At the core of a welded aluminium shaking table, three walls form a triangle between three round feet. We want a floor in it that lets three girders push against each other.

The feet are 160 mm across, with their axes at the corners of an equilateral triangle of 736.1 mm. The walls are 20 mm thick and centred on its sides. From outside, a girder's flange, 480 mm wide and 20 mm thick, meets the middle of each wall's length. It comes down at 27° and ends level with the floor, whose underside lies 15 mm above the walls' lower edges. All three can push or pull together with 190 kN each, reversing with the vibration.

The deck closes the space above, so it must be able to breathe during welding. Nothing is heat-treated afterwards. We build ten tables a year.

Three equal forces meet here at 120°, so the plate is pressed or pulled alike in all directions. It is 20 mm thick to match the flanges outside the walls: 190 kN over 480 x 20 mm is 20 MPa. The level part of the force runs straight through each wall; the upright part, which comes from the flanges' slope, stays in the walls, which carry it to the feet and the deck.

One 20 mm hole in the middle lets air out while the space is welded shut. Under even load from all sides a round hole doubles the stress, to about 40 MPa. A 10 mm plate would see 80 MPa there, and 40 at the welds, which is high for reversing load on 6061 that stays as welded.

The outline is a triangle whose sides lie 10 mm inside the walls' centre lines, at their faces. Round cut-outs of 160 mm fit the feet, so the whole edge can be welded. It is laser-cut flat, and its straight sides are then milled to a bevel; no outer edge is free, so none is broken.

A square edge wouldn't allow a strong enough seam. With the deck on, only the underside can be reached, and the largest fillet under the walls' 15 mm lip has a throat of 10.6 mm: 190 kN over 480 x 10.6 mm is 37 MPa, on a root that stays open. So the three straight sides have a 50° bevel from below, 21.5 mm wide at the underside, that leaves a 2 mm nose against the wall at the top. They are welded right through, and the seam sees the same 20 MPa as the plate. Its root lies on backing strips, which are tacked to the walls before the plate goes in, 35 mm above the walls' lower edges.

CAD program (CadQuery, mm):

```python
"""Belly plate."""

import math
import cadquery as cq

CORNERS = (0, 120, 240)
PLATE_T = 20
FEET_R = 425
FOOT_D = 160
VENT_D = 20
BEVEL = 50  # degrees between a wall and the plate's edge
BEVEL_NOSE = 2

inradius = FEET_R / 2
side = inradius - PLATE_T / 2  # from the middle to each straight side
inner = [
    (2 * side * math.cos(math.radians(a - 90)), 2 * side * math.sin(math.radians(a - 90)))
    for a in CORNERS
]

skin = cq.Workplane("XY").polyline(inner).close().extrude(PLATE_T / 2, both=True)

feet = (
    cq.Workplane("XY")
    .polarArray(FEET_R, -90, 360, 3)
    .circle(FOOT_D / 2)
    .extrude(PLATE_T, both=True)
)
vent = cq.Workplane("XY").circle(VENT_D / 2).extrude(PLATE_T, both=True)
skin = skin.cut(feet).cut(vent)

# The straight sides are bevelled from below, and welded right through onto backing strips
lean = math.tan(math.radians(BEVEL))
nose_z = PLATE_T / 2 - BEVEL_NOSE
low = side + (-PLATE_T - nose_z) * lean
high = side + (PLATE_T - nose_z) * lean
bevel = (
    cq.Workplane("YZ")
    .polyline([(low, -PLATE_T), (high, -PLATE_T), (high, PLATE_T)])
    .close()
    .extrude(FEET_R, both=True)
)
for a in CORNERS:
    skin = skin.cut(bevel.rotate((0, 0, 0), (0, 0, 1), a))

result = skin
```
